Inside a drone's left aileron, two 0.5 mm plastic skins need support. Distances are aft from the hinge line, and along it from the aileron's inner end.

- Length: 686 mm.
- Skins: flat, closing toward the trailing edge at 7.3° each. At 6.6 mm aft they are 13.8 mm apart at the inner end and 11.4 at the outer.
- A plywood spar lies ahead; its rear face is 6.5 mm aft.
- Four hinge stems, 4 mm in diameter, reach 18 mm aft at 43, 243, 443 and 643 mm along.
- A 2 mm metal horn enters from below at 283 mm along and reaches 30 mm aft. The servo can put 1.5 N m into it.
- Everything is bonded. Weight behind the hinge invites flutter.
- 80 a year.

Weight behind the hinge has to stay low, so the core is rigid closed-cell foam. It fills the wedge between the skins and keeps them from buckling or drumming.

Both faces are flat, so the foam lies on its lower face while a router cuts the upper one. At the front it is 13.5 mm thick at the inner end and 11 at the outer, which leaves 0.15 mm for adhesive on each side. It stops where it has thinned to 2 mm, because a feather edge of foam would crumble. That makes it 45 mm deep at the inner end and 35 at the outer.

The horn gets a slot 3 mm wide, cut right through and open at the front. The horn is bonded there on both faces, and the spare millimetre takes thickened adhesive. At the servo's full 1.5 N m the foam beside the horn sees about 1.2 MPa of shear, over some 170 mm² on each face. A light foam of 60 kg/m³ bears only about 0.8 MPa and would tear, so the core must be cut from PMI foam of 110 kg/m³, which bears about 2.4. It then weighs 22 g, 10 g more than in the light foam. The hinge stems get 4.2 mm holes, 2 mm deeper than they reach, drilled in a jig so that all four line up.

The model, in build123d:

```python
"""Left aileron core, lying on its lower face.

x runs aft from its lower front edge, which is 6.65 behind the hinge line. The core runs toward -y, and the aileron's inner end is at y = -1.5.
"""

import math
from collections import namedtuple
from functools import cache
from build123d import *

LEFT, RIGHT = -1, 1
UPPER, LOWER = 1, -1
GLUE = 0.15  # bond line
THIN_PLY = 3
Panel = namedtuple("Panel", "root tip front back thick camber hinge flap hinges servo")
WING = Panel(155, 1604, (-151, -51), (221, 215), 0.12, 0.025, 0.81, 915, (960, 1160, 1360, 1560), 1200)
SKIN, EDGE = 0.45, 0.55  # wall at its thinnest (0.5 in the mean), and half of the trailing edge's thickness
CORE = SKIN + GLUE
FLAP_GAP = 1.5
FLAP_SPAR_X = 3.5
FLAP_CORE_EDGE = 2
HORN_SLOT, HORN_END, EYE_STEM = 3, 30, 18
HINGE_STEM = 4
ARM_T = 2
Z = Vector(0, 0, 1)
CUT, KEEP = Mode.SUBTRACT, Mode.INTERSECT
ALONG_X = Plane.YZ.location
UPRIGHT = Plane.XZ.location  # a flat piece stood up along x


def spot(place, x=0, y=0, z=0):
    return (place * Pos(x, y, z)).position


def peg(d, start, end, place=Location()):
    """A cylinder along the place's z."""
    return Solid.make_cylinder(d / 2, end - start, Plane.XY.offset(start)).moved(place)


def prism(outline, start, end, place=Location()):
    return Solid.extrude(outline.moved(Pos(0, 0, start)), Z * (end - start)).moved(place)


@cache
def slot(long, wide):
    with BuildSketch() as outline:
        SlotOverall(long, wide)
    return outline.sketch.face()


def polygon(points):
    return Face(Wire.make_polygon([(*p, 0) for p in points]))


def mirrored(piece):
    with BuildPart() as left:
        add(piece.mirror(Plane.XZ))
    return left.part


def foil_point(front, back, thick, camber, v, inset=0, edge=EDGE):
    """A point (x, z) of a NACA four-digit section. v runs from -1 at the trailing edge below, round the nose, to 1 above; its square is the share of the chord."""
    def outer(v):
        u, chord = v * v, back - front
        mean = camber * ((0.8 * u - u * u) / 0.16 if u < 0.4 else (0.2 + 0.8 * u - u * u) / 0.36)
        half = 5 * thick * (0.2969 * abs(v) - 0.126 * u - 0.3516 * u ** 2 + 0.2843 * u ** 3 - 0.1036 * u ** 4) + edge * u / chord
        return complex(front + u * chord, (mean + math.copysign(half, v)) * chord)

    along = outer(v + 1e-4) - outer(v - 1e-4)
    point = outer(v) - 1j * inset * along / abs(along)
    return point.real, point.imag


def at_span(y, z=0, cant=0):
    return Pos(0, y, z) * Rot(cant, 0, 0) * UPRIGHT


def foil(panel, y):
    """Leading edge, trailing edge, thickness and camber at a station."""
    share = (y - panel.root) / (panel.tip - panel.root)
    return *(a + (b - a) * share for a, b in (panel.front, panel.back)), panel.thick, panel.camber


def skin_z(panel, x, y, face, inset=0):
    front, back, *_ = foil(panel, y)
    aim = x
    for _ in range(4):
        at, z = foil_point(*foil(panel, y), face * math.sqrt(min(max((aim - front) / (back - front), 0), 1)), inset)
        aim += x - at
    return z


def hinge_point(panel, y):
    front, back, *_ = foil(panel, y)
    x = front + panel.hinge * (back - front)
    return Vector(x, y, (skin_z(panel, x, y, UPPER) + skin_z(panel, x, y, LOWER)) / 2)


@cache
def on_hinge(panel, y, x=0):
    """A place at station y, x behind the hinge line, with its y along that line."""
    along = (hinge_point(panel, panel.tip) - hinge_point(panel, panel.flap)).normalized()
    aft = along.cross(Z).normalized()
    origin = hinge_point(panel, panel.flap) + aft * x
    return Plane(origin + along * (y - origin.Y) / along.Y, aft, aft.cross(along)).location


def depth_at(panel, place, x, y, face, inset=0):
    """Height of a skin above a place that lies about parallel to the chord."""
    point = spot(place, x, y)
    return skin_z(panel, point.X, point.Y, face, inset) - point.Z


FLAP_CORE_X = FLAP_SPAR_X + THIN_PLY + GLUE
HORN_ASIDE = (HORN_SLOT - ARM_T) / 2 - GLUE  # the horn lies against its slot's inner wall, and thickened adhesive fills the rest


@cache
def flap_place(panel):
    hinge = on_hinge(panel, panel.flap)
    edge = spot(hinge.inverse(), foil(panel, panel.flap)[1], panel.flap)
    return hinge * Rot(0, math.degrees(math.atan2(-edge.Z, edge.X)), 0)


def on_flap(panel, y):
    """The hinge line's place at a station, in the surface's frame."""
    return Pos((flap_place(panel).inverse() * on_hinge(panel, y)).position)


@cache
def flap_plan(panel):
    """The corners of the surface from the hinge line aft: inner front, inner rear, outer rear, outer front."""
    inner, outer = ([hinge_point(panel, y), Vector(foil(panel, y)[1], y)] for y in (panel.flap + FLAP_GAP, panel.tip - FLAP_GAP))
    return [spot(flap_place(panel).inverse(), *corner) for corner in inner + outer[::-1]]


def flap_chord(panel, s):
    _, a, b, _ = flap_plan(panel)
    return a.X + (b.X - a.X) * (s - a.Y) / (b.Y - a.Y)


@cache
def flap_wedge(panel):
    """The angle of each face to the chord, in radians: the faces run on from the panel's."""
    y = (panel.flap + panel.tip) / 2
    return math.atan2(depth_at(panel, on_hinge(panel, y), 0, 0, UPPER) - EDGE, flap_chord(panel, on_flap(panel, y).position.Y))


def flap_radius(panel, s):
    return flap_chord(panel, s) * math.sin(flap_wedge(panel)) + EDGE * math.cos(flap_wedge(panel))


def flap_z(panel, x, s, inset=0):
    return (flap_radius(panel, s) - inset - x * math.sin(flap_wedge(panel))) / math.cos(flap_wedge(panel))


def flap_core_section(panel, s):
    """Corners (x, z) of the core's lower face, then of its upper face."""
    front = flap_z(panel, FLAP_CORE_X, s, CORE)
    back = FLAP_CORE_X + (front - FLAP_CORE_EDGE / 2) / math.tan(flap_wedge(panel))
    return [(FLAP_CORE_X, -front), (back, -FLAP_CORE_EDGE / 2), (back, FLAP_CORE_EDGE / 2), (FLAP_CORE_X, front)]


@cache
def flap_core_place(panel):
    """On the core's lower face, on which it is routed."""
    a, b, c = (Vector(x, s, z) for s, k in ((0, 0), (0, 1), (400, 0)) for x, z in [flap_core_section(panel, s)[k]])
    return Plane(a, b - a, (b - a).cross(c - a)).location


def flap_core_plan(panel):
    """The core's outline on its lower face, run out ahead of it."""
    a, b, c, d = flap_plan(panel)
    on_face = lambda p, q, k, x: tuple(spot(flap_core_place(panel).inverse(), x, p.Y + (q.Y - p.Y) * x / q.X, flap_core_section(panel, p.Y)[k][1]))[:2]
    return [on_face(a, b, 0, 0), on_face(a, b, 1, flap_core_section(panel, b.Y)[1][0] - 0.5), on_face(d, c, 1, flap_core_section(panel, c.Y)[1][0] - 0.5), on_face(d, c, 0, 0)]


def flap_core_slot(panel):
    """The horn's slot on the core's lower face: its station, and the middle of its round end."""
    end = spot(flap_core_place(panel).inverse() * on_flap(panel, panel.servo), HORN_END)
    return end.Y + HORN_ASIDE, end.X + 1


@cache
def flap_core(panel):
    flat, (s, end) = flap_core_place(panel).inverse(), flap_core_slot(panel)
    with BuildPart() as foam:
        add(Solid.make_loft([polygon(flap_core_section(panel, at)).outer_wire().moved(flat * at_span(at)) for at in (-25, flap_plan(panel)[3].Y + 15)], ruled=True))
        add(prism(polygon(flap_core_plan(panel)), -1, 30), mode=KEEP)
        add(prism(slot(2 * end + HORN_SLOT, HORN_SLOT), -1, 30, Pos(0, s)), mode=CUT)
        add([peg(HINGE_STEM + 0.2, 0, EYE_STEM + 2, flat * on_flap(panel, y) * ALONG_X) for y in panel.hinges], mode=CUT)
    return foam.part


panel = WING
side = LEFT
piece = flap_core(panel)
side = side

result = piece if side == RIGHT else mirrored(piece)
```
